This shaft joins the rotating bell of a drone motor to its bearings. Depths count down from the bell's top face.

- Bell: aluminium boss, 15.5 mm outside, with an 8 H7 bore from 0 to 12.5 mm deep.
- Two 626 bearings (6 x 19 x 6) at 13 to 19 and 27 to 33 mm deep, with a spacer between their inner rings.
- The propeller's hub, 8 mm thick with a 10 mm bore, lies on the bell and must run true.
- Nothing may reach deeper than 38 mm, where the electronics begin.
- Loads: 91 N of thrust upward, 1.5 N m steady and 3.5 N m peak torque, 3 N m of tilt, 6,200 rpm.
- Crop spray gets in.
- 3,000 a year.

Thrust tries to lift the bell off, so the shaft goes in from above and ends in a head, 9.95 mm across and 2.5 high. The same head centres the hub. At the other end a groove, 5 mm in diameter, takes a clip just under the lower bearing, which passes the thrust to its inner ring.

The seat in the bell is 8.025 mm, a press fit over 12.2 mm: the full depth less a chamfer at the bore's mouth. The magnets sit in the bell and the hub is screwed to it, so of the torque only the bearings' drag crosses this fit. If a bearing seized, with friction of 0.1 the peak torque would need 29 MPa of contact pressure; the nominal fit gives roughly 90.

In the bearings the shaft is 6.005 mm in diameter, for a light press. Tilt is worst at the upper bearing: 3,000 N mm / 21.2 mm³ = 141 MPa. That suits 420 stainless, hardened to 48 HRC, which also stands the spray. It is turned first, then hardened, then ground on the seats, since hardening moves the sizes. It ends 36 mm deep.

The corners at 13 mm deep and under the head have a radius of 0.2 mm. No grinding wheel can make them sharp, and the first lies where tilt bends the shaft most; the 141 MPa leaves out that notch. With the radius, the stress in the upper bearing's corner is about 2.1 x 141 = 300 MPa, half of the 600 or so that this steel bears in endless turning. The bell's designer is asked for a chamfer of 0.3 mm at the mouth of the bore, to clear the radius under the head; the bearing's ring has its own.

The part in CadQuery (millimetres):

```python
"""Shaft. z counts up, and the bell's top face lies at z = BELL_TOP, so a depth is BELL_TOP - z."""

import cadquery as cq

BASE_Z = 8
BEARING_BORE = 6
BEARING_W = 6
UPPER_BEARING = 22
BELL_TOP = 41
SHAFT_END, PILOT_D, PILOT_H, CLIP_T = 5, 10, 2.5, 0.7  # DIN 6799 clip
SHAFT_D = BEARING_BORE + 0.005
SHAFT_SEAT, SEAT_PRESS, CLIP_PLAY = 8, 0.025, 0.1  # H7/s6 in the bell's boss
CORNER_R = 0.2  # in the ground corners; the bearing's ring has a chamfer that clears it, and the bell's bore needs one


def ring(outside, bore, length):
    return cq.Workplane("XY").circle(outside / 2).circle(bore / 2).extrude(length)


BEARING_LIP = UPPER_BEARING + BEARING_W
BOSS_FOOT = BEARING_LIP + 0.5
SEAT_D = SHAFT_SEAT + SEAT_PRESS
SHAFT_OUTSIDE = [(SHAFT_D / 2 - 0.4, SHAFT_END), (SHAFT_D / 2, SHAFT_END + 0.4), (SHAFT_D / 2, BEARING_LIP), (SEAT_D / 2 - 0.2, BEARING_LIP), (SEAT_D / 2, BOSS_FOOT), (SEAT_D / 2, BELL_TOP),
                 (PILOT_D / 2 - 0.025, BELL_TOP), (PILOT_D / 2 - 0.025, BELL_TOP + PILOT_H - 0.4), (PILOT_D / 2 - 0.425, BELL_TOP + PILOT_H)]
CLIP_GROOVE = (5, BASE_Z - CLIP_PLAY - CLIP_T, BASE_Z - CLIP_PLAY + 0.05)

d, start, end = CLIP_GROOVE
shaft = (
    cq.Workplane("XZ")
    .polyline([(0, SHAFT_END), *SHAFT_OUTSIDE, (0, BELL_TOP + PILOT_H)])
    .close()
    .revolve(360, (0, 0, 0), (0, 1, 0))
)
for r, z in ((SHAFT_D / 2, BEARING_LIP), (SEAT_D / 2, BELL_TOP)):  # above the upper bearing, and under the head
    shaft = shaft.edges("%CIRCLE").filter(lambda e: abs(e.radius() - r) + abs(e.Center().z - z) < 0.01).fillet(CORNER_R)
shaft = shaft.cut(ring(BEARING_BORE + 2, d, end - start).translate((0, 0, start)))

result = shaft
```
